Two of these side plates, 21 mm apart, hold one folding landing leg and its servo under a drone; we need 4,000 a year. From the leg's pivot, an M4 bolt, with x outward and z up: the drone's 2 mm floor lies at z = 33, with M2.5 x 8 screws coming down at x = -66 and -2. A crank with 10 mm journals turns at (-36, 8), and its 3 mm stop pin sits at (-28.4, 19.3). The servo's lugs have four holes, 48 x 10 mm, centred on (-46, 8), and it may hang on either side. A hard landing puts about 810 N on each plate at the pivot and 750 N, the opposite way, at the crank.

The plate keeps pivot, crank and stop pin in line with each other while the landing load tries to push them apart. I mill it from 6061 flat bar, faced to 5 mm and anodised. At the pivot, 810 N on a 4 mm bolt is 810 / (4 × 5) = 40 MPa, which 6061 bears easily.

Every hole in the face goes right through, so one plate serves both sides and takes the servo on either. The crank runs directly in a 10.2 mm hole, the stop pin is pressed in, and the servo's holes are tapped M3.

The top edge is tapped M2.5, 9 mm deep, for the floor's screws. The outline is 84 x 41 mm. Two windows with 4 mm corners take out weight between the holes, and leave solid metal round the pivot and the crank.

The part in CadQuery (millimetres):

```python
"""Retract cheek."""

import math
import cadquery as cq

M25 = 2.5
M3 = 3
PIN_D = 3
PIN_SEAT = PIN_D - 0.02
PIVOT_HOLE = 4.1
LEG_DROP = 33
CHEEK_T = 5
CHEEK_R = 8
CHEEK_BACK = -76
CHEEK_SCREWS, SERVO_SHAFT, SERVO_MID = (-66, -2), (-36, 8), (-46, 8)
SERVO_HOLES = (48, 10)
CRANK_R = 19
CRANK_W = 10
CRANK_JOURNAL = 10
ROCKER_R = 24
PAST_CENTRE = 5
CRANK_STOP_R = 12
LINK_L = 22.5


def swung(point, angle):
    c, s = math.cos(math.radians(angle)), math.sin(math.radians(angle))
    return (point[0] * c - point[1] * s, point[0] * s + point[1] * c)


def window(points):
    return cq.Workplane("XZ").polyline(points).close().extrude(CHEEK_T, both=True).edges("|Y").fillet(4)


def crank_angle(point, radius, distance, side):
    """The bearing, from the servo's shaft, of the place at that radius and at that distance from the point."""
    x, z = point[0] - SERVO_SHAFT[0], point[1] - SERVO_SHAFT[1]
    span = math.hypot(x, z)
    return math.degrees(math.atan2(z, x) + side * math.acos((radius ** 2 + span ** 2 - distance ** 2) / (2 * radius * span)))


CRANK_DOWN = crank_angle((0, 0), CRANK_R + LINK_L, ROCKER_R, 1) + PAST_CENTRE
stop_x, stop_z = swung((CRANK_STOP_R, (CRANK_W + PIN_D) / 2), CRANK_DOWN)
CRANK_STOP = (SERVO_SHAFT[0] + stop_x, SERVO_SHAFT[1] + stop_z)

face = cq.Workplane("XZ").workplane(offset=CHEEK_T / 2)
top = cq.Workplane("XY", origin=(0, 0, LEG_DROP))

side = (
    cq.Workplane("XY")
    .box(CHEEK_R - CHEEK_BACK, CHEEK_T, LEG_DROP + CHEEK_R, centered=(False, True, False))
    .translate((CHEEK_BACK, 0, -CHEEK_R))
    .edges("|Y and <X and <Z").fillet(4)
    .edges("|Y and >X and <Z").fillet(CHEEK_R)
)
rear = window([(-66, -4), (-45, -4), (-45, 17), (-34, 17), (-34, LEG_DROP - 4), (-62, LEG_DROP - 4), (-62, 21), (-66, 17)])
front = window([(-18, 6), (-5.5, 6), (-5.5, LEG_DROP - 4), (-23, LEG_DROP - 4), (-23, 20), (-18, 16)])

cheek = (
    side.cut(rear).cut(front)
    .copyWorkplane(face).pushPoints([(0, 0)]).hole(PIVOT_HOLE)
    .copyWorkplane(face).pushPoints([SERVO_SHAFT]).hole(CRANK_JOURNAL + 0.2)
    .copyWorkplane(face).pushPoints([CRANK_STOP]).hole(PIN_SEAT)
    .copyWorkplane(face).moveTo(*SERVO_MID).rect(*SERVO_HOLES, forConstruction=True).vertices().hole(M3)
    .copyWorkplane(top).pushPoints([(x, 0) for x in CHEEK_SCREWS]).hole(M25, 9)
)

result = cheek
```
